Our welding arm grips its torch by the barrel between two jaws. Design the upper one, which a fitter takes off to change the torch.

Work from the torch's axis. The barrel is 22 mm in diameter and bare for 34 mm, between a thicker grip behind and the neck's nut in front. The lower jaw is 32 mm long and 46 wide. Its top face lies 0.5 mm below the axis, and it has four M5 threads, 14 deep, spaced 34 mm across the torch and 18 along it. A pin in that jaw already fixes the torch's roll and reach, so yours only has to press.

If the barrel itself hits a part while the last axis pushes at its 33 N m peak, 167 mm from its centre, it feels about 200 N. Expect heat, spatter and frequent opening. 300 a year.

The cap has to press evenly and survive being opened often. I mill it from 6061-T6 bar, which is light at the end of the arm, and powder-coat it with the seat masked. A coat of 0.08 mm there would narrow the seat to 21.84 mm, and it would pinch the barrel at its two edges.

It matches the lower jaw at 32 × 46 mm, so it fits the barrel's bare length with 1 mm free at each end. Its underside stops 0.5 mm above the axis. With the other jaw that leaves a 1 mm gap, so the screws squeeze the barrel before the jaws can meet.

The half-round seat is 22 mm across, the barrel's own size. The top is 17 mm above the axis, which leaves 6 mm of metal over the barrel.

Four 5.5 mm holes stand 17 mm off centre. That leaves 3.25 mm of wall both toward the barrel at the split and toward the outside. The heads sit on the flat top, where a key reaches them without moving the torch.

The part in build123d (millimetres):

```python
"""Clamp cap."""

import math
from collections import namedtuple
from build123d import *

TORCH_D = 22
CLAMP_L = 32
CLAMP_W = 46
CAP_H = 17
CLAMP_GAP = 1
CLAMP_SCREWS = (18, 34)
PITCH = {3: 0.5, 4: 0.7, 5: 0.8, 6: 1, 8: 1.25, 10: 1.5, 12: 1.75, 16: 1.5, 20: 1.5, 32: 1.5, 40: 1.5}  # from 16: gland threads
CLEAR = {3: 3.4, 4: 4.5, 5: 5.5, 6: 6.6, 8: 9, 10: 11, 12: 13.5}


def at_x(x):
    """Sketch plane across the torch, with coordinates y, z."""
    return Plane.YZ.offset(x)


def slab(plane, u, v, width, height, corner, turn=0):
    """A rectangle with round corners about u, v on a plane."""
    with BuildSketch(plane) as s:
        with Locations((u, v)):
            RectangleRounded(width, height, corner, rotation=turn)
    return s.sketch


def outline(plane, points, corner=0):
    with BuildSketch(plane) as s:
        with BuildLine():
            Polyline(*points, close=True)
        make_face()
        if corner:
            fillet(s.vertices(), corner)
    return s.sketch


def half_section(points):
    """Radius, height points, to revolve about z."""
    return outline(Plane.XZ, points)


FRONT = (1, 0, 0)
UP = (0, 0, 1)
STANDING = (Align.CENTER, Align.CENTER, Align.MIN)
Holes = namedtuple("Holes", "way points d depth kind lead", defaults=("drill", 0))
Flat = namedtuple("Flat", "way point along length width above corner", defaults=(0,))
Slot = namedtuple("Slot", "way start end width depth")


def seat(point, way, along=None):
    """The frame at a point whose z is the given way."""
    return Location(Plane(origin=point, x_dir=along, z_dir=way))


def oblong(plane, u, v, length, width):
    with BuildSketch(plane) as s:
        with Locations((u, v)):
            SlotOverall(length, width)
    return s.sketch


def corners(u, v, width, height):
    return [(u + a * width / 2, v + b * height / 2) for a, b in ((-1, -1), (1, -1), (1, 1), (-1, 1))]


def cut(*features):
    """Takes machined features out of the part being built."""
    for f in features:
        if isinstance(f, Flat):
            with Locations(seat(f.point, f.way, f.along)):
                if not f.corner:
                    Box(f.length, f.width, f.above, align=STANDING, mode=Mode.SUBTRACT)
            if f.corner:
                extrude(slab(Plane(seat(f.point, f.way, f.along)), 0, 0, f.length, f.width, f.corner), f.above, dir=f.way, mode=Mode.SUBTRACT)
            continue
        if isinstance(f, Slot):
            run = Vector(f.end) - Vector(f.start)
            extrude(oblong(Plane(seat(f.start, f.way, run)), run.length / 2, 0, run.length + f.width, f.width), -f.depth, dir=f.way, mode=Mode.SUBTRACT)
            continue
        r = f.d / 2
        points = [(0, 0), (r + f.lead, 0), (r, -f.lead), (r, -f.depth)] if f.lead else [(0, 0), (r, 0), (r, -f.depth)]
        if f.kind == "tap":  # drilled three pitches past the thread
            core, floor = (f.d - PITCH[f.d]) / 2, -f.depth - 3 * PITCH[f.d]
            points += [(core, -f.depth), (core, floor), (0, floor - 0.36 * core)]
        elif f.kind == "ream blind":  # drilled 2 past the reamer
            points += [(r - 0.1, -f.depth), (r - 0.1, -f.depth - 2), (0, -f.depth - 2 - 0.36 * r)]
        else:
            points.append((0, -f.depth))
        tool = Solid.revolve(half_section(points).face(), 360, Axis.Z)
        add([tool.moved(seat(p, f.way)) for p in f.points], mode=Mode.SUBTRACT)


CAP_SCREWS = corners(0, 0, *CLAMP_SCREWS)
CAP_CUTS = {"screw holes": Holes(UP, [(*s, CAP_H) for s in CAP_SCREWS], CLEAR[5], CAP_H - CLAMP_GAP / 2)}


def jaw_outline(height):
    """One half of the torch clamp, seen along the torch."""
    with BuildSketch(at_x(-CLAMP_L / 2)) as s:
        with Locations((0, (height + math.copysign(CLAMP_GAP / 2, height)) / 2)):
            RectangleRounded(CLAMP_W, abs(height) - CLAMP_GAP / 2, 2)
        Circle(TORCH_D / 2, mode=Mode.SUBTRACT)
    return s.sketch


with BuildPart() as cap:
    extrude(jaw_outline(CAP_H), CLAMP_L, dir=FRONT)
    cut(*CAP_CUTS.values())

result = cap.part
```
